Turning at 23 rpm, this shaft takes a gearmotor's output torque into an M8 × 1.25 right-hand screw that drives a 6.8 mm nut over at least 18 mm, and brings the nut's thrust back into the housing. Measured up from the lower thrust shim (5.1 × 10 mm), a 5 mm bush lies at −0.3 to −4.3 mm, a gear of 8.5 mm bore at 4.45 to 11.95 mm and an 8 mm bush at 12.3 to 16.3 mm, with the housing ending at 16.4 mm and the screw at 49.4 mm; gear and upper bush go on over the screw. It sees 2.35 N·m, 1,605 N of push or 1,204 N of pull, indoors, and 100,000 are needed each year.

Everything above the gear must pass through it and the 8 mm bush, so I turn journal and thread crests alike to 7.94 mm, which is still within 6g. Free-cutting steel suits an automatic lathe and a cut thread; 3 µm of nickel protects it.

A 10 mm shoulder, 4.45 mm long, does two jobs. Its lower face puts the push on the shim, and its upper face lifts the gear under pull: 1,204 N on about 13.5 mm² is 89 MPa.

The gear sits on a plain land of 8.52 mm, which centres it, and a 4 mm straight knurl, which carries the torque. The knurl's blank is 8.33 mm, so its crests rise to 8.58 mm in the 8.5 mm bore.

The weakest section is the 6.3 mm thread relief: 2.35 N·m gives 48 MPa of shear there. Above it 29 mm of thread remain, enough for the nut and its travel.

The part in build123d (millimetres):

```python
"""Output shaft. The M8 feed screw, with two journals, and a land and a knurl for the output gear.

z = 0 is the underside of the housing; the top of the lower thrust shim, the brief's datum, is at z = 6.6 (tail_z).
"""

import math
from build123d import *

box_height = 21.5
lead_in = 0.3
collar_h = 1.5
collar_z = box_height + collar_h
motor_drop = 12.5
motor_z = box_height - motor_drop
tooth_chamfer = 0.15
drives_next = {"A": "B", "B": "C", "C": "output"}
face = {"A": 2.4, "B": 2.2, "C": 2.4, "output": 3}
wheel_gap = 0.25
wheel_z = {"A": motor_z - face["A"] / 2}
for stage, after in drives_next.items():
    wheel_z[after] = wheel_z[stage] + face[stage] + wheel_gap
wheel_bore = {"A": 5.5, "output": 8.5}  # B and C are one piece with their pinions
gear_hub_length = 4.5
gear_hub_z = wheel_z["output"] - gear_hub_length
journal_play = 0.06  # plating and the closing of the pressed bushes take about 0.03 of it
screw_d, screw_pitch, screw_length = 8, 1.25, 33
screw_major_d, screw_root_d, screw_root_land = screw_d - journal_play, 6.4, 0.2  # it passes through the front bush
tip_chamfer, neck_h, relief_d, relief_w = 0.6, 2.6, 6.3, 1.3
tip_z, neck_z = collar_z + screw_length, collar_z + neck_h
shoulder_d, journal_d, journal_length = 10, 5, 4
knurl_pitch, knurl_length, knurl_grip, land_grip = 0.5, 4, 0.08, 0.02  # DIN 82 RAA 0.5 under the gear's teeth, a plain land in its hub
knurl_growth = knurl_pitch / 2
rear_shim_t = 0.3
gear_top_z = wheel_z["output"] + face["output"]
flange_t = 1
rear_seat_z = 5.3
rear_bush_top = rear_seat_z + flange_t
tail_z = rear_bush_top + rear_shim_t


def slope(degrees):
    return math.tan(math.radians(degrees))


def half_section(points):
    """A turned outline of (radius, z) points, to revolve about z."""
    with BuildSketch(Plane.XZ) as section:
        with BuildLine():
            Polyline(*points, close=True)
        make_face()
    return section.sketch


def helical_groove(root_d, land, angle, lead, outer_d):
    """One right-hand turn of a thread's groove, starting on +x at z = 0."""
    inner, outer = root_d / 2, outer_d / 2 + 0.05
    mouth = land / 2 + (outer - inner) * slope(angle / 2)
    section = half_section([(inner, -land / 2), (outer, -mouth), (outer, mouth), (inner, land / 2)])
    with BuildPart() as groove:
        with BuildLine() as path:
            Helix(lead, lead, inner)
        sweep(section, path.line, is_frenet=True)
    return groove.part


front_journal_d, rear_journal_d = screw_d - journal_play, journal_d - journal_play
land_d = wheel_bore["output"] + land_grip
knurl_blank_d = wheel_bore["output"] + knurl_grip - knurl_growth
gear_seat_top = gear_top_z - 0.1
knurl_z = gear_seat_top - knurl_length
shaft_foot_z = tail_z - journal_length
shaft_tail = [  # below the gear
    (rear_journal_d / 2 - lead_in, shaft_foot_z),
    (rear_journal_d / 2, shaft_foot_z + lead_in),
    (rear_journal_d / 2, tail_z),
    (shoulder_d / 2 - tooth_chamfer, tail_z),
    (shoulder_d / 2, tail_z + tooth_chamfer),
]
shaft_head = [
    (shoulder_d / 2, gear_hub_z),
    (land_d / 2, gear_hub_z),
    (land_d / 2, knurl_z - lead_in),
    (knurl_blank_d / 2, knurl_z),
    (knurl_blank_d / 2, gear_seat_top - lead_in),
    (front_journal_d / 2, gear_seat_top),
    (front_journal_d / 2, neck_z - lead_in),
    (front_journal_d / 2 - lead_in, neck_z),
    (relief_d / 2, neck_z),
    (relief_d / 2, neck_z + relief_w),
    (screw_major_d / 2, neck_z + relief_w),
    (screw_major_d / 2, tip_z - tip_chamfer),
    (screw_major_d / 2 - tip_chamfer, tip_z),
]
thread_start_z = neck_z + relief_w / 2

# The knurl is drawn smooth, at its blank; its crests rise by knurl_growth, to knurl_grip over the gear's bore
groove = helical_groove(screw_root_d, screw_root_land, 60, screw_pitch, screw_major_d)
with BuildPart() as shaft:
    revolve(half_section([(0, shaft_foot_z), *shaft_tail, *shaft_head, (0, tip_z)]), Axis.Z)
    for turn in range(math.ceil((tip_z - thread_start_z) / screw_pitch) + 1):
        with Locations((0, 0, thread_start_z + turn * screw_pitch)):
            add(groove, mode=Mode.SUBTRACT)

result = shaft.part
```
